Two upright plates, 2 mm thick and 35 mm apart, form the front of a drone's camera cage. The rear one is held upright from behind, but only slim pillars join the two, so the front one can slip sideways past it, and the gap skews like a parallelogram seen from above. Tie them at the top.

Measure from the middle of the gap, with x along the plates. Each plate has three slots, 11.6 × 2.2 mm with round ends, at x = −80, 0 and 80, all at one height. The pillars stand lower at x = ±114 and are 5 mm thick; keep between them. The cameras end 29 mm below and give off about 15 W, which has to escape upward.

The cage holds up to 1.2 kg and shakes with the rotors. It flies in dry weather. Forty are wanted each year.

A flat panel glued to both plates is stiff in its own plane and resists this sideways slip far better than pillars do, so the roof is a sheet of 200 × 35 mm. Against one plate moving up or down past the other it only bends, and there the pillars do most of the work. It is 2 mm phenolic laminate, which fits the 2.2 mm slots and leaves room for adhesive.

Three tabs on each long edge, 10 mm wide and 2 mm long, end flush with the outer faces. A round cutter can't leave a sharp inner corner, so a 1 mm radius relief at each tab's root lets the panel's edge seat fully against the plate.

For the heat there is a slot of 90 × 5 mm in the middle and a field of fifteen 5 mm holes toward each end. The holes stop short of the edges, so the strips that carry the tabs stay whole. The panel is routed in one pass.

The model, in CadQuery:

```python
"""Cage roof."""

import cadquery as cq

PLATE = 2
TAB = 10
RELIEF = 1
CAGE_POST = 35
ROOF_X = 100
ROOF_TABS = (-80, 0, 80)
ROOF_SLOT, ROOF_VENTS, ROOF_HOLE, ROOF_PITCH = (90, 5), 76, 5, 8


def both(points):
    """Each point and its twin across x = 0."""
    return [(side * p[0], *p[1:]) for p in points for side in (-1, 1)]


tabs = [(x, side * (CAGE_POST + PLATE) / 2) for x in ROOF_TABS for side in (-1, 1)]
# reliefs at the roots of the tabs for the cutter
reliefs = [
    (x + end * (TAB / 2 + RELIEF), side * CAGE_POST / 2)
    for x in ROOF_TABS
    for side in (-1, 1)
    for end in (-1, 1)
]
vents = both(
    [(ROOF_VENTS + i * ROOF_PITCH, j * ROOF_PITCH) for i in range(-2, 3) for j in range(-1, 2)]
)

roof = (
    cq.Workplane("XY")
    .rect(2 * ROOF_X, CAGE_POST)
    .extrude(PLATE)
    .pushPoints(reliefs)
    .circle(RELIEF)
    .cutThruAll()
    .pushPoints(tabs)
    .rect(TAB, PLATE)
    .extrude(PLATE)
    .pushPoints([(0, 0)])
    .slot2D(*ROOF_SLOT)
    .cutThruAll()
    .pushPoints(vents)
    .circle(ROOF_HOLE / 2)
    .cutThruAll()
)

result = roof
```
